Needed 10,000 times a year, this is the junction low on the back of a support suit where one spine strap hands a pull of up to 250 N to two elastic thigh bands. Measured from a datum on the spine's centreline, the 38 mm strap comes straight down and ends 8 mm below it; the bands are 64 mm wide, lean 22 degrees from the vertical, cross behind the piece, have their centrelines 36.5 mm out at 88.5 mm below the datum, and may be fixed only over their top 30 mm, which ends about 28 mm above it. The junction slides up to 260 mm down and 75 mm up behind a cloth panel that is fixed to the belt about 94 mm to either side, and it is machine washed.

A flat piece of heavy woven nylon, 1.5 mm thick and without stretch, lets one stitched area join the strap to both bands. A steel-rule die cuts it.

The top edge is 52 mm above the datum, so the strap laps it by 60 mm and lies over the middle of the bands' fixed ends. At 90 mm wide, the top leaves 26 mm beside the strap. The bands need that width: once they have crossed, each one's square top corner lies 40 mm out, 16 mm above the datum. With sides only 38 mm out there, it would stand 2 mm past the piece, where it can catch. So the sides run straight down, 45 mm from the centreline, from the top edge to 10 mm below the datum. That covers the corners and leaves room beside them for a binding that lies 4 mm onto the piece.

Lower down, the bands spread apart and must stay free to stretch. The sides therefore flare at nearly the bands' own angle, about 5 mm outside their edges, to roughly 134 mm. That keeps the moving band edges off the panel in front while the piece is at rest or lower. At the top of its travel it leaves each band bare behind the panel, from under 20 mm along the inner edge to some 75 mm along the outer one, where the edges can rub. The lower edge comes to a blunt point 103 mm below the datum. All outer corners are rounded, from 7 to 12 mm, so they don't catch as the piece slides and so a binding can follow them.

The part in CadQuery (millimetres):

```python
"""Gusset."""

import cadquery as cq

GUSSET_T = 1.5
GUSSET = [(45, 52, 10), (45, -10, 40), (69, -71, 7)]  # the upper sides cover the crossed bands' top corners, 40.4 out
GUSSET_TIP = (0, -104, 12)


def outline(corners, thick):
    """A plate through corners (u, v, radius)."""
    plate = cq.Workplane("XY").polyline([c[:2] for c in corners]).close().extrude(thick)
    for u, v, radius in corners:
        corner = cq.selectors.NearestToPointSelector((u, v, thick / 2))
        plate = plate.edges("|Z").edges(corner).fillet(radius)
    return plate


def both_halves(right, *middle):
    return [*right, *middle, *[(-u, v, r) for u, v, r in reversed(right)]]


result = outline(both_halves(GUSSET, GUSSET_TIP), GUSSET_T)
```
